On each leg of a toy dinosaur a screw sits at the bottom of a round well, and this part must hide it, stay in through rough play and still come out for a repair. The well is 9.4 mm across at its flat floor and widens by 0.6 degrees a side; on its axis it is about 8.3 mm deep, and the leg's skin there slopes by about 18 degrees to the floor. The screw's head stands in the middle of the floor, 4.9 mm across and 2.2 mm high, and 200,000 parts are needed a year.

The part has to grip a plain well without a fastener, so I mould it in TPE, which can be pressed in and pulled out again.

- **Grip:** it is 9.8 mm across at the foot, 0.4 more than the well, and widens by the same 0.6 degrees. The squeeze is therefore 0.2 mm a side over the whole depth.
- **Cup:** the underside is hollow, 6.8 mm across, which clears the 4.9 mm screw head. The wall is 1.5 to 1.8 mm, so it yields as it goes in, and the core leaves no thick lump to sink.
- **Top:** it is cut at 17.7 degrees, close to the skin's slope, stands about 0.9 mm proud and is 1.5 mm thick. A 0.5 mm round softens its edge. The slope means that the plug must be turned to the right angle when it is fitted.

The part in FreeCAD (millimetres):

```python
"""Shin plug. A soft cup over the leg's screw, 0.4 larger than its well; its top slopes with the shin."""

import math
import FreeCAD as App
import Part
from FreeCAD import Vector

THIN = 1.5
DRAFT = 1.0
SLIGHT = 0.6  # the draft of the plug's side, the same as the well's
SHIN_D = 9.4
PLUG_SQUEEZE = 0.2  # on the radius of the soft plugs over the screws
SHIN_SLOPE = App.Placement(Vector(0, 0, 9.2), App.Rotation(Vector(0, 0, 1), Vector(0, 0.32, 1)))


def lean(depth, draft=DRAFT):
    return abs(depth) * math.tan(math.radians(draft))


def post(at, d, z0, z1, draft=DRAFT):
    """A round boss or core pin, d across at z0, narrowing toward z1 by the draft."""
    length = z1 - z0
    foot = Vector(*at, z0)
    cone = Part.makeCone(d / 2, d / 2 - lean(length, draft), length, foot)
    cone.rotate(foot, Vector(0, 0, 1), math.degrees(math.atan2(0.8, 0.6)))
    return cone


def above_slope(offset=0):
    """The space above the shin's slope, moved by offset along its normal."""
    block = Part.makeBox(40, 40, 40, Vector(-20, -20, offset))
    return block.transformed(SHIN_SLOPE.toMatrix())


plug = post((0, 0), SHIN_D + 2 * PLUG_SQUEEZE, 0, 12, -SLIGHT).cut(above_slope()).Solids[0]
top = max(plug.Faces, key=lambda f: f.CenterOfMass.z)
plug = plug.makeFillet(0.5, top.Edges)
plug = plug.cut(post((0, 0), SHIN_D - 2.6, -1, 12).cut(above_slope(-THIN)))

result = plug
Part.show(result)
```
